This part anchors a wrist-driven prosthetic hand to the forearm. Datum: the middle of the wrist, x toward the thumb, y toward the elbow, z out of the back.

- Two rubber wrist hinges, at x = ±30.5 to ±40.5. Each has an oblong foot here, 13 × 5 mm, centred at y 8.5, z 3.2, on an 8 mm web that rises 17° toward the elbow. Load 210 N each; they must be replaceable.
- The hand swings down 60°. Under the hinges its own end falls away by 40°, measured from square to the webs.
- Five sliders, 5.2 mm square, at z 35.5 and 8 mm pitch about x 0. Their rear ends travel to y 86. Screws of 2.5 mm pull them, with 4.8 mm heads bearing at y 90, up to 230 N.
- Strap, 38 × 2 mm, centred at y 55.5; 100 N a side.
- Forearm 60 mm wide, its top at z 27, under a 3 mm pad.
- 50 a year, scaled to each wearer.

Every wearer needs another size, so I print it, solid in PLA. It stands on the lower edges of its arms, so that the layers run along them and bending does not peel them.

The arch is 67.2 mm wide and 31 mm high inside, which clears forearm and pad, and 9 mm thick at the crown, to house the sliders. It starts at y 62; only two arms run on to the wrist. They swell into bosses round the hinge feet. Each seat has a floor that stops the hinge, a barb that bites 0.3 mm into the foot beside the glue, and a 3 mm push-out hole. The bevel below, also 40° from square to the webs, makes 80° with the hand's, enough for 60° of swing.

The sliders run in 5.8 mm square bores with 2.2 mm between them. A 4 mm rear wall takes the screw heads, at about 20 MPa. The screw holes are teardrops, which print without support.

The strap passes through 40 × 3 mm slots. The 4.2 × 10 mm bar below each sees about 16 MPa if the strap pulls it straight inward, and is rounded where the strap turns.

The model, in CadQuery:

```python
"""Gauntlet."""

import math
import cadquery as cq

SEAT_RAMP = 1.2
END_PLAY = 0.1  # between a wrist hinge and its seat's floor
LEAD_IN = 0.4
WRIST_GAP, WRIST_SLOPE = 2, 17  # the axis lies in the hand's rear face, this gap in front of the datum
WRIST = cq.Location((0, -WRIST_GAP, 0), (WRIST_SLOPE, 0, 0))
WRIST_SPAN, WRIST_WEB, WRIST_HINGE_WIDTH, WRIST_ROOT = 11, 8, 10, 2  # 17 are free between the feet; wider than thick, it can't buckle sideways
WRIST_FOOT, WRIST_FOOT_THICK, GLUE_GAP = 13, 5, 0.1  # the feet are glued, with a flexible adhesive that a thin blade parts
WRIST_BITE, WRIST_BITE_AT = 0.3, 2.5  # a barb round each seat bites into its foot, this far from the mouth
WRIST_MOUTH, WRIST_BEVEL = 30, 40  # under a web each cheek falls away by the first angle, and each piece by the second, so that the jaws never meet
WRIST_HALF = 30.5  # the wearer's wrist has 61 between the hinges
PUSH_HOLE = 3  # in the floor of each blind seat, through which a worn hinge is pushed out
GAUNTLET_END, ARCH_FRONT = 90, 62
ARCH_HALF, ARCH_TOP, ARCH_SPRING = 38.8, 35.5, 4  # outside: half an ellipse on upright walls
CUFF = (33.6, 31, 17.3, 26)  # inside: half width, top, the corners' chamfer and its blend radius
ARM_TOP, ARM_LOW, ARM_TAPER_FROM, ARM_NECK, ARM_BLEND, ARM_EDGE = 10.5, -12.5, 30, 7.5, 9, 1.3
ARM_FRONT, ARM_NECK_LOW = 8.5, -9.4  # the arm ends inside its boss, and runs into it without a notch underneath
BOSS_OUT, BOSS_EDGE = 42, 6
BOSS_ROWS = [(22, 35, 37.4, -7, 6), (17.5, 33.6, 38.4, -10.3, 9.5), (13.5, WRIST_HALF, 41.5, -11, 14), (9.5, WRIST_HALF, BOSS_OUT, -10.5, 15.5), (4.5, WRIST_HALF, BOSS_OUT, -9, 15.5), (0, WRIST_HALF, 41.2, -5, 12)]
HOUSING_TOP, HOUSING_HALF, HOUSING_EDGE = 40, 20.2, 1
HOUSING_FLANK = [(HOUSING_HALF, HOUSING_TOP), (23.3, 35.5), (25.5, 30), (28, 26.2), (31.5, 21.8)]  # it flows into the arch
SLOT_Z, SLOT_HEIGHT, SLOT_PLAY, SLOT_GABLE = -1, 3, 1, 0.8
BAR_OUT, BAR_EDGE = 37.8, 1.6  # the bar under each slot is set in, and rounded where the strap turns
SKIN_EDGE = 0.8  # rims that meet the wearer's skin are broken by this much
TENSIONER = 5.2
TENSIONER_PITCH = 8
TENSIONER_Z = 35.5
TENSIONER_SET = {"Little": 0, "Ring": 0, "Middle": 0, "Index": 4, "Thumb": 0}  # how far each is drawn in
SLIDE_PLAY, BORE_END = 0.3, 86  # 10 are left to draw in; let out by 4, a tensioner still has 7 of thread
SCREW_HOLE = 2.9
STRAP_WIDTH = 38
STRAP_Y = 55.5


def faired(rows, steps=3):
    """Sections on the cubic B-spline that the rows control, from the first row to the last."""
    first, last = ([2 * a - b for a, b in zip(*pair)] for pair in ((rows[0], rows[1]), (rows[-1], rows[-2])))
    net = [first, *rows, last]
    shares = [((1 - t) ** 3, 3 * t**3 - 6 * t**2 + 4, 3 * (t + t**2 - t**3) + 1, t**3) for t in (k / steps for k in range(steps))]
    return [[sum(s * v for s, v in zip(share, column)) / 6 for column in zip(*net[i : i + 4])] for i in range(len(rows) - 1) for share in shares] + [rows[-1]]


def section(points):
    """The closed cubic B-spline that the points control."""
    net = [cq.Vector(*point) for point in points]
    spans = list(zip(net, net[1:] + net[:1], net[2:] + net[:2]))
    knots = [(a + b * 4 + c) * (1 / 6) for a, b, c in spans]
    start = (spans[0][2] - spans[0][0]) * 0.5
    edge = cq.Edge.makeSpline(
        knots,
        tangents=[start] + [None] * (len(knots) - 1),
        periodic=True,
        parameters=[float(k) for k in range(len(knots) + 1)],
        scale=False,
    )
    return cq.Wire.assembleEdges([edge])


def sculpted(rows):
    """A smooth solid along -y through rows of (y, control points)."""
    flat = [(y, *(v for point in points for v in point)) for y, points in rows]
    sections = [section([(x, y, z) for x, z in zip(rest[::2], rest[1::2])]) for y, *rest in faired(flat)]
    return cq.Workplane(obj=cq.Solid.makeLoft(sections))


def tan(degrees):
    return math.tan(math.radians(degrees))


def wrist_outline(x, grow=0):
    """A wrist hinge's web and two feet at the given x, larger all round by the given amount."""
    foot, foot_z = WRIST_FOOT_THICK / 2, (WRIST_FOOT - WRIST_FOOT_THICK) / 2
    # from a foot's centre to that of the root's fillet
    reach = foot + WRIST_ROOT
    rise = WRIST_WEB / 2 + WRIST_ROOT - foot_z
    run = math.sqrt(reach**2 - rise**2)
    web_y, web_z = WRIST_SPAN - run, WRIST_WEB / 2 + grow
    share = (foot + grow) / reach
    root_y, root_z = WRIST_SPAN - share * run, foot_z + share * rise
    end = WRIST_SPAN + foot + grow
    return (
        cq.Workplane("YZ", origin=(x, 0, 0))
        .moveTo(-web_y, web_z)
        .lineTo(web_y, web_z)
        .tangentArcPoint((root_y, root_z), relative=False)
        .tangentArcPoint((end, foot_z), relative=False)
        .lineTo(end, -foot_z)
        .tangentArcPoint((root_y, -root_z), relative=False)
        .tangentArcPoint((web_y, -web_z), relative=False)
        .lineTo(-web_y, -web_z)
        .tangentArcPoint((-root_y, -root_z), relative=False)
        .tangentArcPoint((-end, -foot_z), relative=False)
        .lineTo(-end, foot_z)
        .tangentArcPoint((-root_y, root_z), relative=False)
        .tangentArcPoint((-web_y, web_z), relative=False)
        .close()
    )


def wrist_seat():
    """The room of the thumb side's hinge, in body and gauntlet alike: it goes in from inside, over a barb, as far as a floor with a push-out hole."""
    mouth, barb, floor = WRIST_HALF - 2 * LEAD_IN, WRIST_HALF + WRIST_BITE_AT, WRIST_HALF + WRIST_HINGE_WIDTH + END_PLAY
    cheek, root = WRIST_WEB / 2 + GLUE_GAP, WRIST_SPAN - WRIST_FOOT_THICK / 2 - WRIST_ROOT
    nose = cheek * tan(WRIST_SLOPE) + WRIST_GAP / 2
    steps = ((mouth, GLUE_GAP + 3 * LEAD_IN), (WRIST_HALF + LEAD_IN, GLUE_GAP), (barb - SEAT_RAMP, GLUE_GAP), (barb, -WRIST_BITE))
    entry = cq.Solid.makeLoft([wrist_outline(x, grow).val() for x, grow in steps], True)
    # the web's slot runs right through; it opens toward the palm, and its upper cheeks end in chamfers
    slot = (
        cq.Workplane("YZ", origin=(mouth, 0, 0))
        .polyline([
            (root, cheek - WRIST_ROOT), (root - WRIST_ROOT, cheek), (nose, cheek + 2 * LEAD_IN), (nose - WRIST_GAP, cheek), (-root, cheek),
            (-root, -cheek), (0, -cheek - root * tan(WRIST_MOUTH)), (root, -cheek),
        ])
        .close()
        .extrude(2 * WRIST_HINGE_WIDTH)
    )
    push_holes = (
        cq.Workplane("YZ", origin=(floor, 0, 0))
        .pushPoints([(-WRIST_SPAN, 0), (WRIST_SPAN, 0)])
        .circle(PUSH_HOLE / 2)
        .extrude(WRIST_HINGE_WIDTH)
    )
    seat = (
        cq.Workplane(obj=entry)
        .union(wrist_outline(barb, GLUE_GAP).extrude(floor - barb))
        .union(slot)
        .union(push_holes)
    )
    return cq.Workplane(obj=seat.val().moved(WRIST))


def wrist_bevel(size=50):
    """The wedge under the hinges into which the hand swings."""
    bevel = (
        cq.Workplane("YZ")
        .polyline([(0, 0), (-size * tan(WRIST_BEVEL), -size), (size * tan(WRIST_BEVEL), -size)])
        .close()
        .extrude(size, both=True)
    )
    return cq.Workplane(obj=bevel.val().moved(WRIST))


def tensioner_x(digit):
    return (list(TENSIONER_SET).index(digit) - 2) * TENSIONER_PITCH


def cuff_opening(y, inset=0):
    """The arch's inside at the given y, inset from the given sizes."""
    half, top, corner, radius = CUFF
    half, top, corner, radius = half - inset, top - inset, corner - inset * (2 - math.sqrt(2)), radius - inset
    low = 3 * ARM_LOW
    reach = radius * tan(22.5)  # from a corner to the ends of its blend
    slant = reach * math.sqrt(0.5)
    return (
        cq.Workplane("XZ", origin=(0, y, 0))
        .moveTo(-half, low)
        .lineTo(-half, top - corner - reach)
        .tangentArcPoint((-half + slant, top - corner + slant), relative=False)
        .lineTo(-half + corner - slant, top - slant)
        .tangentArcPoint((-half + corner + reach, top), relative=False)
        .lineTo(half - corner - reach, top)
        .tangentArcPoint((half - corner + slant, top - slant), relative=False)
        .lineTo(half - slant, top - corner + slant)
        .tangentArcPoint((half, top - corner - reach), relative=False)
        .lineTo(half, low)
        .close()
    )


def cuff():
    """The arch and its two arms, with rounded rims."""
    above = 2 * ARCH_TOP
    side = (
        cq.Workplane("YZ")
        .polyline([
            (ARM_FRONT, ARM_NECK), (ARM_FRONT, ARM_NECK_LOW), (ARM_TAPER_FROM, ARM_LOW), (GAUNTLET_END, ARM_LOW),
            (GAUNTLET_END, above), (ARCH_FRONT, above), (ARCH_FRONT, ARM_TOP),
        ])
        .close()
        .extrude(BOSS_OUT, both=True)
        .edges("|X")
        .filter(lambda e: ARM_FRONT + 1 < e.Center().y < GAUNTLET_END - 1 and e.Center().z < ARCH_TOP)
        .fillet(ARM_BLEND)
    )
    shell = (
        cq.Workplane("XZ")
        .moveTo(ARCH_HALF, ARCH_SPRING)
        .ellipseArc(ARCH_HALF, ARCH_TOP - ARCH_SPRING, 0, 180)
        .lineTo(-ARCH_HALF, 2 * ARM_LOW)
        .lineTo(ARCH_HALF, 2 * ARM_LOW)
        .close()
        .extrude(-GAUNTLET_END)
        .cut(cuff_opening(0).extrude(-GAUNTLET_END))
        .intersect(side)
    )
    # each rim is one smooth run of edges, from the arm's front end
    return (
        shell.edges()
        .filter(lambda e: abs(e.BoundingBox().ymin - ARM_FRONT) < 0.01 and e.BoundingBox().ylen > 1 and abs(e.Center().z) > ARM_NECK)
        .fillet(ARM_EDGE)
    )


def housing():
    length = GAUNTLET_END - ARCH_FRONT
    left = [(-x, z) for x, z in reversed(HOUSING_FLANK)]
    return (
        cq.Workplane("XZ", origin=(0, ARCH_FRONT, 0))
        .moveTo(*HOUSING_FLANK[0])
        .spline(HOUSING_FLANK[1:], includeCurrent=True)
        .lineTo(*left[0])
        .spline(left[1:], includeCurrent=True)
        .close()
        .extrude(-length)
        .cut(cuff_opening(ARCH_FRONT, inset=-1.5 * ARM_EDGE).extrude(-length))
        .faces(">Z")
        .edges("<Y")
        .fillet(HOUSING_EDGE)
    )


def wrist_boss():
    """The end of the right arm."""
    rows = []
    for y, inner, outer, low, top in BOSS_ROWS:
        edge = min(BOSS_EDGE, (top - low) / 4)
        heights = (low, low + edge, (low + top) / 2, top - edge, top)
        rows.append((y, [*((outer, z) for z in heights), *((inner, z) for z in reversed(heights))]))
    return sculpted(rows)


slot_length, bar_top = STRAP_WIDTH + 2 * SLOT_PLAY, SLOT_Z - SLOT_HEIGHT / 2
boss, seat = wrist_boss(), wrist_seat()
gauntlet = (
    cuff()
    .union(housing())
    .union(boss)
    .union(boss.mirror("YZ"))
    .cut(wrist_bevel())
    .cut(seat)
    .cut(seat.mirror("YZ"))
)

# strap slots, and the bars under them
gable = (
    cq.Workplane("YZ", origin=(0, STRAP_Y, SLOT_Z))
    .polyline([(-STRAP_WIDTH / 2, SLOT_HEIGHT / 2), (0, 0), (STRAP_WIDTH / 2, SLOT_HEIGHT / 2), (0, SLOT_HEIGHT / 2 + SLOT_GABLE)])
    .close()
    .extrude(BOSS_OUT, both=True)
)
slots = (
    cq.Workplane("YZ", origin=(0, STRAP_Y, SLOT_Z))
    .rect(slot_length, SLOT_HEIGHT)
    .extrude(BOSS_OUT, both=True)
    .edges("|X")
    .fillet(SLOT_PLAY)
    .union(gable)
)
bars = (
    cq.Workplane("XZ", origin=(0, STRAP_Y, 0))
    .pushPoints([(side * (CUFF[0] + BAR_OUT) / 2, (ARM_LOW + bar_top) / 2) for side in (-1, 1)])
    .rect(BAR_OUT - CUFF[0], bar_top - ARM_LOW)
    .extrude((STRAP_WIDTH + SLOT_PLAY) / 2, both=True)
    .edges("|Y")
    .fillet(BAR_EDGE)
)
around_bars = (
    cq.Workplane("XZ", origin=(0, STRAP_Y, 0))
    .moveTo(0, SLOT_Z + ARM_LOW)
    .rect(2 * BOSS_OUT, -2 * ARM_LOW)
    .extrude((STRAP_WIDTH + SLOT_PLAY) / 2, both=True)
    .cut(bars)
)
gauntlet = gauntlet.cut(slots).cut(around_bars)

# the rear rim flares
flare = cq.Solid.makeLoft([cuff_opening(GAUNTLET_END - SKIN_EDGE).val(), cuff_opening(GAUNTLET_END, inset=-SKIN_EDGE).val()], True)
gauntlet = gauntlet.cut(cq.Workplane(obj=flare))

# five square bores with lead-ins from the front, and their screws' holes from the rear
row = [(tensioner_x(digit), TENSIONER_Z) for digit in TENSIONER_SET]
bore = TENSIONER + 2 * SLIDE_PLAY
bores = cq.Workplane("XZ", origin=(0, BORE_END, 0)).pushPoints(row).rect(bore, bore).extrude(BORE_END - ARCH_FRONT)
gauntlet = gauntlet.cut(bores)
lead_in = (
    cq.Workplane("XZ", origin=(0, ARCH_FRONT + LEAD_IN, 0))
    .rect(bore, bore)
    .workplane(offset=2 * LEAD_IN)
    .rect(bore + 4 * LEAD_IN, bore + 4 * LEAD_IN)
    .loft(ruled=True)
)

# teardrops, which print without support
shoulder = SCREW_HOLE / 2 * math.sqrt(0.5)
teardrop = (
    cq.Workplane("XZ", origin=(0, GAUNTLET_END, 0))
    .moveTo(-shoulder, shoulder)
    .threePointArc((0, -SCREW_HOLE / 2), (shoulder, shoulder))
    .lineTo(0, 2 * shoulder)
    .close()
    .extrude(GAUNTLET_END - BORE_END)
)
for x, z in row:
    gauntlet = gauntlet.cut(lead_in.translate((x, 0, z))).cut(teardrop.translate((x, 0, z)))

result = gauntlet
```
